A short shaft in a robot's wrist receives up to 28 N m through a splined sleeve and passes it to a bevel gear. Distances run from the point where the gears' cones meet. The sleeve (module 0.6, 22 teeth) ends 163 mm behind it, and its last 12 mm belong to this shaft. From 161 to 73 mm behind, the shaft passes through a turning tube of 17 mm bore. A 6902 ball bearing, 15 mm bore, sits 65 to 72 behind and has to locate the shaft both ways. The keyed gear, 15 mm bore, lies 20 to 45 behind, with a 0.6 mm shim at its back. A needle cup for a 15 mm journal lies 30 to 42 mm ahead. Grease surrounds the gear. 300 a year.

The gear needs a bearing on each side and a fixed position, so I build the steps outward from an 18 mm collar between ball bearing and gear. The bearing sits against its rear and the shimmed gear against its front. A circlip groove beyond each locks them, which fixes the shaft at one bearing while its nose floats in the needle cup.

The seats are 15.01 mm, and the nose has a 3 mm ramp so that it enters the needles gently. At the seats' size the nose would be 0.01 mm over the needle cup's journal and rob the needles of running clearance. So from the gear's circlip groove to its end I draw it at 15 mm, with the limits of 15 h5, 14.992 to 15.000 mm. Through the tube the shaft is 14.4 mm, the same as the spline's tips, with 1.3 mm of air round it.

The spline is hobbed on the turned blank. An 11.5 mm neck, 8 long, gives the hob room to run out. That neck is the thinnest section, with 94 MPa of shear at 28 N m, so the steel is 42CrMo4, which can also be hardened at the nose.

The model, in FreeCAD:

```python
"""A6 input shaft. z runs along it toward the nose, and the gears' cones meet at z = 910."""

import math
import FreeCAD as App
import Part
from FreeCAD import Vector

FOREARM_LENGTH = 1100
SEAT = 0.01  # a shaft over its nominal size, or a bore under it, where rings and hubs are pressed in place
LEAD = 0.5  # lead-in chamfer
RAMP, TURNED_RAMP = 3, 20  # length of a long lead-in, such as the nose's, and its angle when turned

PRESSURE_ANGLE = 20
BACKLASH = 0.06  # of the module, off each gear's teeth


def half_tooth(module, count, r, backlash=BACKLASH):
    """Half the angle that an involute tooth takes at radius r, in radians."""
    base = module * count / 2 * math.cos(math.radians(PRESSURE_ANGLE))
    involute = lambda a: math.tan(a) - a
    return (math.pi / 2 - backlash) / count + involute(math.radians(PRESSURE_ANGLE)) - involute(math.acos(min(base / r, 1)))


def gear_outline(m, n, z):
    """A spur gear with a tooth on its x axis."""
    root, tip = m * (n / 2 - 1.25), m * (n / 2 + 1)
    foot = max(m * n / 2 * math.cos(math.radians(PRESSURE_ANGLE)), root + 0.3 * m)
    point = lambda r, a: Vector(r * math.cos(a), r * math.sin(a), z)
    flank = [(r, half_tooth(m, n, r)) for r in (foot, 0.55 * foot + 0.45 * tip, tip)]
    toe = flank[0][1] + 0.17 * m / root
    edges = []
    for a in (2 * math.pi * k / n for k in range(n)):
        rising = [point(r, a - h) for r, h in flank]
        falling = [point(r, a + h) for r, h in flank[::-1]]
        edges += [
            Part.LineSegment(point(root, a - toe), rising[0]).toShape(),
            Part.Arc(*rising).toShape(),
            Part.LineSegment(rising[-1], falling[0]).toShape(),
            Part.Arc(*falling).toShape(),
            Part.LineSegment(falling[-1], point(root, a + toe)).toShape(),
            Part.LineSegment(point(root, a + toe), point(root, a + 2 * math.pi / n - toe)).toShape(),
        ]
    return Part.Face(Part.Wire(edges))


B6902 = (15, 28, 7)
HK1512 = (15, 21, 12)
KEY_WIDTH, KEY_SINK, KEY_LENGTH = 5, 3, 22  # DIN 6885 A
CLIP_GROOVE_D, CLIP_GROOVE_WIDTH = 14.3, 1.1

MITRE_TOE = 20
MITRE_BACK = 45

SHAFT_D = 15
COLLAR_D = 18
A5_APEX = -246
A6_APEX = -190
NOSE_WALL = -160
SPLINE_MODULE, SPLINE_COUNT = 0.6, 22
SPLINE_END = 747
SPLINE_LENGTH = 12
A6_NECK = (11.5, 8)

SHIM = 0.6
A5_CONE = FOREARM_LENGTH + A5_APEX
A6_CONE = FOREARM_LENGTH + A6_APEX
HEAD_FROM = A5_CONE - MITRE_TOE
HEAD_BEARING = HEAD_FROM + 4
HEAD_BEARING_END = HEAD_BEARING + B6902[2]
GEAR_SEAT = A6_CONE - MITRE_BACK - SHIM
GEAR_CLIP = A6_CONE - MITRE_TOE
NOSE_END = FOREARM_LENGTH + NOSE_WALL + HK1512[2] + 1
MITRE_KEY_AT = (MITRE_TOE + MITRE_BACK) / 2

spline_from = SPLINE_END - SPLINE_LENGTH
neck_end = SPLINE_END + A6_NECK[1]
tip = SPLINE_MODULE * (SPLINE_COUNT + 2) / 2
neck = A6_NECK[0] / 2
seat = (SHAFT_D + SEAT) / 2
collar = COLLAR_D / 2
nose = SHAFT_D / 2
groove = CLIP_GROOVE_D / 2
slope = math.tan(math.radians(TURNED_RAMP))

# half section, in (radius, z)
profile = [
    (0, spline_from),
    # the spline's blank stands proud of the tips, and its chamfers run on to meet it
    (tip - LEAD, spline_from), (tip + LEAD, spline_from + 2 * LEAD),
    (tip + LEAD, SPLINE_END - 2 * LEAD), (tip - LEAD, SPLINE_END),
    (neck, SPLINE_END), (neck, neck_end),
    (tip - LEAD, neck_end), (tip, neck_end + LEAD), (tip, HEAD_FROM),
    # head bearing's seat, with the circlip groove below the ring
    (seat - 0.8 * slope, HEAD_FROM), (seat, HEAD_FROM + 0.8),
    (seat, HEAD_BEARING - CLIP_GROOVE_WIDTH), (groove, HEAD_BEARING - CLIP_GROOVE_WIDTH),
    (groove, HEAD_BEARING), (seat, HEAD_BEARING), (seat, HEAD_BEARING_END),
    (collar - LEAD, HEAD_BEARING_END), (collar, HEAD_BEARING_END + LEAD),
    (collar, GEAR_SEAT - LEAD), (collar - LEAD, GEAR_SEAT),
    # the seat gives way to the nose within the gear's circlip groove
    (seat, GEAR_SEAT), (seat, GEAR_CLIP), (groove, GEAR_CLIP),
    (groove, GEAR_CLIP + CLIP_GROOVE_WIDTH), (nose, GEAR_CLIP + CLIP_GROOVE_WIDTH),
    # the nose is 15 h5, to run in the needle cup
    (nose, NOSE_END - RAMP), (nose - RAMP * slope, NOSE_END),
    (0, NOSE_END),
]
points = [Vector(0, r, z) for r, z in profile]
section = Part.Face(Part.makePolygon(points + points[:1]))
shaft = section.revolve(Vector(0, 0, 0), Vector(0, 0, 1), 360)

# The keyway, toward +x
key_x, key_z = SHAFT_D / 2 - KEY_SINK, A6_CONE - MITRE_KEY_AT
w, h = KEY_WIDTH / 2, (KEY_LENGTH - KEY_WIDTH) / 2
a, b = Vector(key_x, -w, key_z - h), Vector(key_x, -w, key_z + h)
c, d = Vector(key_x, w, key_z + h), Vector(key_x, w, key_z - h)
slot = Part.Wire([
    Part.LineSegment(a, b).toShape(),
    Part.Arc(b, Vector(key_x, 0, key_z + h + w), c).toShape(),
    Part.LineSegment(c, d).toShape(),
    Part.Arc(d, Vector(key_x, 0, key_z - h - w), a).toShape(),
])
shaft = shaft.cut(Part.Face(slot).extrude(Vector(KEY_SINK + 1, 0, 0)))

# The tooth gaps, run out past the end and over the neck
gap_from, gap_length = spline_from - 1, SPLINE_LENGTH + 2
gear = gear_outline(SPLINE_MODULE, SPLINE_COUNT, gap_from).extrude(Vector(0, 0, gap_length))
gaps = Part.makeCylinder(tip + 2, gap_length, Vector(0, 0, gap_from)).cut(gear)
shaft = shaft.cut(gaps)

result = shaft.removeSplitter()
Part.show(result)
```
